Shiny outer cover for a toy robot's headphones, with a chrome look. Two per toy, 200,000 a year.

It closes over an ABS ring 32.6 mm across, whose face is the datum; y is up.
- The ring has two through holes of 4.05 mm, 3.5 mm deep, at x ±6.2, y -6.2.
- Above y 2.7, the headband's end and a wing lie on the ring and run out past its edge, together 5.5 mm thick. Round the axis they reach down to y -4, 8 mm wide.
- On the axis, a screw's head 3.8 mm across rises to 6.2 mm. It must be hidden and out of a child's reach.

The toy is 95 mm wide over both covers and the faces of its two rings lie 77 mm apart, which allows about 9 mm above each ring. Children will pick at the edge and squeeze the cover, and it must not come off. It never needs to be opened.

ABS takes chrome plating well, so I mould the cover in it and plate it. It is a stepped dome 31.2 mm across and 9.2 mm high, with a 1.5 mm wall. Its inside is 7.7 mm up, which clears the screw's head by 1.5 mm.

Headband and wing leave at the top, so the upper half is cut back by 5.5 mm from y 2.6 upward. The lower half comes down to the ring and leaves no edge to pick at.

Since it never opens, it is glued. Two pegs 3.95 mm across reach 3.1 mm into the ring and give the adhesive 2 x π x 3.95 x 3.1 = 77 mm². Glue on chrome would only hold as well as the plating does, so the pegs are masked. They are hollow, to keep sink marks off the shiny face. Cores that stop 4.5 mm above the ring's face would leave 3.4 mm of solid plastic there, over twice the wall. So mine run on to 5.8 mm and are 2.3 mm across at that end, which leaves about 2 mm over them. The pegs' walls are 0.9 mm where they join the cover and 0.7 mm at their tips.

The model, in CadQuery:

```python
"""Ear cup."""

import math
import cadquery as cq

WALL = 1.5
DRAFT = 1
CORE_DRAFT = 0.6
RING_T = 3.3
CUP_R, CUP_H = 15.6, 9.2
CUP_DOME = ((CUP_R - 0.05, 0.9), (14.1, 3.9), (11.3, 6.8))  # the arc from its rim to its first step
YOKE_T = 3.1
YOKE_Y = 2.6
CUP_PEGS, CUP_PEG_D = ((6.2, -6.2), (-6.2, -6.2)), 4
WING_T = 2.4


def taper(length, draft=DRAFT):
    return abs(length) * math.tan(math.radians(draft))


def pin(at, d, root, tip, draft=CORE_DRAFT):
    """A boss, peg or cored hole along z: d holds at its tip, and the draft widens it toward its root."""
    plane = cq.Plane(origin=(*at, root), xDir=(0.8, 0.6, 0), normal=(0, 0, tip - root))
    cone = cq.Solid.makeCone(d / 2 + taper(tip - root, draft), d / 2, abs(tip - root))
    return cq.Workplane(obj=cone.moved(plane.location))


def cup_notch():
    """The upper half of the cup is cut back over the band's yoke and the wing."""
    root, tip = -1, YOKE_T + WING_T
    return (
        cq.Workplane("YZ")
        .moveTo(YOKE_Y - taper(tip - root), root)
        .lineTo(20, root)
        .lineTo(20, tip)
        .lineTo(YOKE_Y, tip)
        .close()
        .extrude(20, both=True)
    )


def cup_inside():
    """All that lies under the middle of the cup's wall."""
    return (
        cq.Workplane("XZ")
        .polyline([(0, -RING_T), (CUP_R - 0.7, -RING_T), (CUP_R - 0.7, 0.7), (13.5, 3.1), (10.6, 5.6), (5.7, CUP_H - 0.7), (0, CUP_H - 0.7)])
        .close()
        .revolve(360, (0, 0, 0), (0, 1, 0))
    )


cup = (
    cq.Workplane("XZ")
    .moveTo(CUP_R, 0)
    .lineTo(*CUP_DOME[0])
    .threePointArc(CUP_DOME[1], CUP_DOME[2])
    .lineTo(10.7, 6.8)
    .lineTo(10.5, 7.2)
    .lineTo(8.6, 8)
    .lineTo(8.1, 8)
    .lineTo(7.9, 8.4)
    .lineTo(6.5, 8.8)
    .lineTo(6.1, CUP_H)
    .lineTo(0, CUP_H)
    .lineTo(0, CUP_H - WALL)
    .lineTo(5.4, CUP_H - WALL)
    .lineTo(10.1, 5)
    .threePointArc((12.8, 2.7), (CUP_R - WALL, 0))
    .close()
    .revolve(360, (0, 0, 0), (0, 1, 0))
    .cut(cup_notch())
)
for at in CUP_PEGS:  # hollow pegs, glued into the ring
    cup = cup.union(pin(at, CUP_PEG_D - 0.05, CUP_H, 0.2 - RING_T).intersect(cup_inside()))
    cup = cup.cut(pin(at, CUP_PEG_D - 1.7, -RING_T, 5.8))  # up to the cover's wall, against sink marks

result = cup
```
